- Separates the coil heads from the iron at each end of a servo motor's stator, and guides the wire while it is wound. Two per motor, 20,000 a year.
- Heights count from the stack's end face, radii from its axis.
- Stack: 76 mm bore, 120 mm outside, 12 parallel teeth 12 mm wide. Slots run from radius 40.3 to 53.5, with 3 mm mouths to the bore.
- Slot liners stand 2.5 mm out of the stack and should end flush with the surface that the wire lies on.
- Coils fill radius 41.4 to 51.7. Their heads rise to height 6.4 at the inner edge and 9.1 at the outer.
- A rotor turns inside the bore with 0.7 mm of air; nothing may enter it.
- An end shield's rim begins at height 12, outside radius 57.
- 310 V, windings up to 130 °C, impregnating varnish.

Wire under tension presses on this part, and it then lives at winding temperature. PBT with 30 % glass stays stiff there and insulates. It must be the V0 grade, as the plain one isn't flame-retardant; the model names it. Injection moulding forms all twelve teeth at once.

The base is a 2.5 mm plate with the stack's own slot outline, so the liners pass through and end flush. Its opening has radius 38.7, 0.7 mm back from the bore.

The wire bends under tension over the plate's upper edges along both sides of each tooth, and sharp edges can cut its enamel. From the cheek to just past the coil they are therefore rounded to a radius of 1 mm. The liner's last millimetre stands free there, and the wire folds it onto the rounding.

On each tooth a 1.5 mm cheek rises to height 9, some 2.6 mm above the inner edge of the coil head, and keeps the wire out of the bore. It is 11.6 mm wide, just narrower than the tooth, so it doesn't block the slot.

Outside the coils a ring 11 mm high holds the wire back. It clears the coil heads by 1.9 mm and stops 1 mm short of the end shield. Cheeks and ring taper slightly, so the mould opens along the axis without slides.

The model, in FreeCAD:

```python
"""End insulator, moulded in PBT-GF30 V0."""

import math
import FreeCAD as App
import Part
from FreeCAD import Vector

STATOR_BORE = 76
SLOTS = 12
TOOTH_W = 12
SLOT_MOUTH, SLOT_TOP, SLOT_FLOOR = 3, 40.3, 53.5
INSULATOR_T, INSULATOR_H, INSULATOR_WALL, INSULATOR_R = 2.5, 11, 1.5, 56
COIL_IN = 41.4
BEND_R = 1  # of the edges that the wire is bent over


def patch(u0, u1, v0, v1, z):
    """A closed rectangular wire at height z."""
    corners = [Vector(u0, v0, z), Vector(u1, v0, z), Vector(u1, v1, z), Vector(u0, v1, z)]
    return Part.makePolygon(corners + corners[:1])


def polar(shape, start=0):
    """Copies of a shape about z, one per slot."""
    return [shape.rotated(Vector(0, 0, 0), Vector(0, 0, 1), start + k * 360 / SLOTS) for k in range(SLOTS)]


HALF_SLOT = math.pi / SLOTS


def slot_half_width(s):
    """Half the width of a slot between parallel teeth, s from the axis."""
    return s * math.tan(HALF_SLOT) - TOOTH_W / 2 / math.cos(HALF_SLOT)


def slot_corners():
    """One slot about +x, open to the bore."""
    side = [(STATOR_BORE / 2 - 2, SLOT_MOUTH / 2), (SLOT_TOP, SLOT_MOUTH / 2), (SLOT_TOP, slot_half_width(SLOT_TOP)), (SLOT_FLOOR, slot_half_width(SLOT_FLOOR))]
    return [Vector(s, -w, 0) for s, w in side] + [Vector(s, w, 0) for s, w in side[::-1]]


flange, rim = COIL_IN - 0.2, INSULATOR_R - INSULATOR_WALL
corners = slot_corners()
slot = Part.Face(Part.makePolygon(corners + corners[:1])).extrude(Vector(0, 0, INSULATOR_T))
insulator = Part.makeCylinder(INSULATOR_R, INSULATOR_T)
insulator = insulator.cut(Part.makeCylinder(flange - INSULATOR_WALL - 1, INSULATOR_T))
insulator = insulator.cut(polar(slot))

edge, low, high = TOOTH_W / 2, INSULATOR_T - BEND_R - 0.5, INSULATOR_T + 1
bend_y, bend_z = edge - BEND_R, INSULATOR_T - BEND_R  # centre of the bend
bulge = BEND_R * math.sqrt(0.5)
half = [(edge, bend_z), (edge, low), (edge + 0.5, low), (edge + 0.5, high)]
sides = Part.makePolygon([Vector(flange, y, z) for y, z in half + [(-y, z) for y, z in half[::-1]]])
right, left = (
    Part.Arc(
        Vector(flange, sign * bend_y, INSULATOR_T),
        Vector(flange, sign * (bend_y + bulge), bend_z + bulge),
        Vector(flange, sign * edge, bend_z),
    ).toShape()
    for sign in (1, -1)
)
top = Part.makeLine(Vector(flange, -bend_y, INSULATOR_T), Vector(flange, bend_y, INSULATOR_T))
section = Part.Face(Part.Wire([right] + sides.Edges + [left, top]))
rounding = section.extrude(Vector(SLOT_FLOOR - flange, 0, 0))
# spares the wire's enamel; it starts at the cheek's face, so the cheek keeps its foot
insulator = insulator.cut(polar(rounding, 180 / SLOTS))

base, wall_h = Vector(0, 0, INSULATOR_T), INSULATOR_H - INSULATOR_T
wall = Part.makeCone(INSULATOR_R, INSULATOR_R - 0.15, wall_h, base)
wall = wall.cut(Part.makeCone(rim, rim + 0.15, wall_h, base))

cheek_h = INSULATOR_H - INSULATOR_T - 2
draft = cheek_h * math.tan(math.radians(1))
u0, u1, v = flange - INSULATOR_WALL, flange, TOOTH_W / 2 - 0.2
foot = patch(u0, u1, -v, v, INSULATOR_T)
head = patch(u0 + draft, u1 - draft, draft - v, v - draft, INSULATOR_T + cheek_h)
cheek = Part.makeLoft([foot, head], True, True)
# keeps the coil's head out of the bore
insulator = insulator.fuse([wall] + polar(cheek, 180 / SLOTS))

result = insulator.removeSplitter()
Part.show(result)
```
